A drone's rear lift motor stands on top of a carbon tail boom. Design what holds it there. Positions are from the point where the motor's axis crosses the boom's; mm.

- Boom: 15 across, with a 1 mm wall, and a 2.05 hole straight across it, level, at the datum.
- The boom's slot for the motor's leads, with its grommet, begins 16.6 ahead of the datum, on the left; keep clear of it.
- Motor: base 29 across, four M3 threads on a 19 circle, entered from below; four cooling slots, 7 × 4.4, on a 9.6 radius between the threads, must stay open. Its shaft end needs a 7 mm clearance.
- The motor must stand upright to the boom without a jig, and neither turn nor slide in flight.
- Thrust 14 N upward; torque 0.28 N m about the motor's axis.
- It slides on from the boom's end.
- Dry air, 0 to 60 °C.
- Build rate: 12 a year, one per aircraft.

Setting and holding are two jobs, so each gets its own means. A 2 mm steel pin through mount and boom sets the motor upright. Then a slit ring, 2.5 mm thick and 9 mm long, is drawn tight by one M3 screw below and takes up the play.

It is printed in PA12 powder with the bore upright, so that the ring bends along its layers as it closes. The pin's seat is reamed afterwards to 1.97 mm for a press fit.

A saddle 25 mm long spreads the motor's twist along the boom. From it a cross-shaped post, two ribs of 14.4 × 5.6 mm, rises to a 3 mm plate, whose top is 22 mm above the boom's axis. The thrust is only 0.1 MPa in that post; the torque gives about 1.2 MPa.

The post is that narrow because it has to end inside the ring of cooling slots, which go on through the plate. Clear ways beside the post let the four screws and their driver come straight up from below before the mount goes onto the boom, and each washer has a shallow seat. These ways notch the ring's ends by 1.4 mm, which leaves it 6.2 mm long there.

The model, in CadQuery:

```python
"""Rear motor mount. About the boom's axis: a slit ring, a saddle and a pedestal. A cross pin sets it upright, and the ring then grips."""

import math
import cadquery as cq

LEAD_IN = 0.4
BOOM_D = 15
PEDESTAL = 22
CLAMP_Z, CLAMP_HALF = -12.5, 5
MOUNT_PIN_SEAT = 1.97
MOTOR_D = 29
MOTOR_BOLTS = 19
MOTOR_PLATE = 3
MOTOR_VENT_R, MOTOR_VENT, WASHER_SEAT, WASHER_THICK = 9.6, (7, 4.4), 7.2, 0.5
HALF_BOLTS = MOTOR_BOLTS / 2 / math.sqrt(2)
BOLTS = [(i * HALF_BOLTS, j * HALF_BOLTS) for i in (1, -1) for j in (1, -1)]


def lead_in(d, mouth, way):
    """The chamfer at the mouth of a bore that runs in along way."""
    mouth, way = cq.Vector(mouth), cq.Vector(way)
    return cq.Workplane(obj=cq.Solid.makeCone(d / 2 + 2 * LEAD_IN, d / 2 - LEAD_IN, 3 * LEAD_IN, mouth - way * LEAD_IN, way))


under = PEDESTAL - MOTOR_PLATE
post = MOTOR_VENT_R - MOTOR_VENT[1] / 2 - 0.2  # the pedestal ends inside the motor's cooling slots

ring = cq.Workplane("XZ").circle(BOOM_D / 2 + 2.5).extrude(4.5, both=True)
clamp = cq.Workplane("XY").box(2 * CLAMP_HALF, 9, 12).edges("|Y").fillet(1).translate((0, 0, CLAMP_Z + 2))
saddle = (
    cq.Workplane("YZ")
    .polyline([(-12.5, 5), (12.5, 5), (12.5, 9.5), (post, 14), (post, under), (-post, under), (-post, 14), (-12.5, 9.5)])
    .close()
    .extrude(2.8, both=True)
)
pedestal = cq.Workplane("XY", origin=(0, 0, 4)).rect(2 * post, 5.6).extrude(under - 4)
plate = cq.Workplane("XY", origin=(0, 0, under)).circle(MOTOR_D / 2).extrude(MOTOR_PLATE)
body = ring.union(clamp).union(saddle).union(pedestal).union(plate)

# the boom's bore and the slit
body = (
    body.cut(cq.Workplane("XZ").circle(BOOM_D / 2).extrude(20, both=True))
    .cut(lead_in(BOOM_D, (0, 4.5, 0), (0, -1, 0)))
    .cut(cq.Workplane("XY").box(1.2, 40, 20).translate((0, 0, -10)))
)

# the clamp's screw, the recess for the motor's shaft and the cross pin
clamp_axis = cq.Workplane("YZ", origin=(0, 0, CLAMP_Z))
body = (
    body.cut(clamp_axis.circle(3.4 / 2).extrude(10, combine=False))
    .cut(clamp_axis.circle(4 / 2).extrude(-10, combine=False))
    .cut(cq.Workplane("XY", origin=(0, 0, PEDESTAL - 1)).circle(7 / 2).extrude(1))
    .cut(cq.Workplane("YZ").circle(MOUNT_PIN_SEAT / 2).extrude(15, both=True))
)

# the motor's M3 on 19 mm pattern, and its cooling slots
motor_face = cq.Workplane("XY", origin=(0, 0, under))
body = body.cut(motor_face.pushPoints(BOLTS).circle(3.3 / 2).extrude(MOTOR_PLATE + 1, combine=False)).cut(
    motor_face.polarArray(MOTOR_VENT_R, 0, 360, 4).slot2D(*MOTOR_VENT, 90).extrude(MOTOR_PLATE + 1, combine=False)
)

# the motor's screws and their driver pass straight up beside the post; their ways notch the ring's ends
body = body.cut(
    cq.Workplane("XY", origin=(0, 0, -20)).pushPoints(BOLTS).circle(WASHER_SEAT / 2).extrude(20 + under + WASHER_THICK)
)

result = body
```
